- Purpose: the propane hose's connection on a brass gas manifold.
- Datum: the manifold's side face.
- Manifold: round socket, 11 mm across and 6 mm deep, leading to a 4 mm bore. The joint is permanent and gas-tight.
- Hose: standard fuel nut, 9/16-18 left-hand, with a nipple that seats in a 60° cone. The nut's thread begins 3 mm from the face.
- Gas: propane at 0.5 bar, feeding two small cutting torches.
- Load: the nut is tightened to about 15 N m while the manifold is held.
- The hose is changed a few times a year, outdoors or in the shop.
- Volume: 2,000 a year.

Since the joint is permanent, I braze the inlet in and leave out a second thread and seal. It is turned from C360 brass, which brazes to the brass manifold without trouble.

The spigot is 10.9 mm across, so silver braze can creep into a gap of 0.05 mm all round. It is 5.5 mm long with a small lead-in, and stops 0.5 mm short of the socket's floor. The shoulder of the threaded part then sets the depth. Spanner torque goes through the braze: 15 N m over 178 mm² at a 5.45 mm radius is 15 MPa, so no flats are needed on the inlet.

Outside stands 12 mm of left-hand 9/16-18 thread. The 60° cone is 11 mm wide at its mouth and narrows to the 4 mm bore, which matches the manifold's.

The model, in FreeCAD:

```python
"""Fuel inlet."""

from math import radians, tan

import FreeCAD as App
import Part
from FreeCAD import Vector

O = Vector(0, 0, 0)
UP = Vector(0, 0, 1)

gas_bore = 4
spigot_length = 6
nipple_length = 12
braze_gap = 0.1
inlet_thread = 14.29
inlet_spigot = 11
inlet_seat = 11
edge = 0.9

# both lists are (diameter, z) with z rising
inlet_outline = [
    (inlet_spigot - 0.7, 0.5 - spigot_length),
    (inlet_spigot - braze_gap, 0.8 - spigot_length),
    (inlet_spigot - braze_gap, 0),
    (inlet_thread - 2 * edge, 0),
    (inlet_thread, edge),
    (inlet_thread, nipple_length - edge),
    (inlet_thread - 2 * edge, nipple_length),
]
inlet_bore = [
    (gas_bore, 0.5 - spigot_length),
    (gas_bore, nipple_length - (inlet_seat - gas_bore) / 2 / tan(radians(30))),
    (inlet_seat, nipple_length),
]


def half_section(outline, bore):
    """The face that a turned shape is revolved from; both lists are (diameter, z) with z rising."""
    points = [Vector(d / 2, 0, z) for d, z in outline + bore[::-1]]
    return Part.Face(Part.makePolygon(points + points[:1]))


result = half_section(inlet_outline, inlet_bore).revolve(O, UP, 360)
Part.show(result)
```
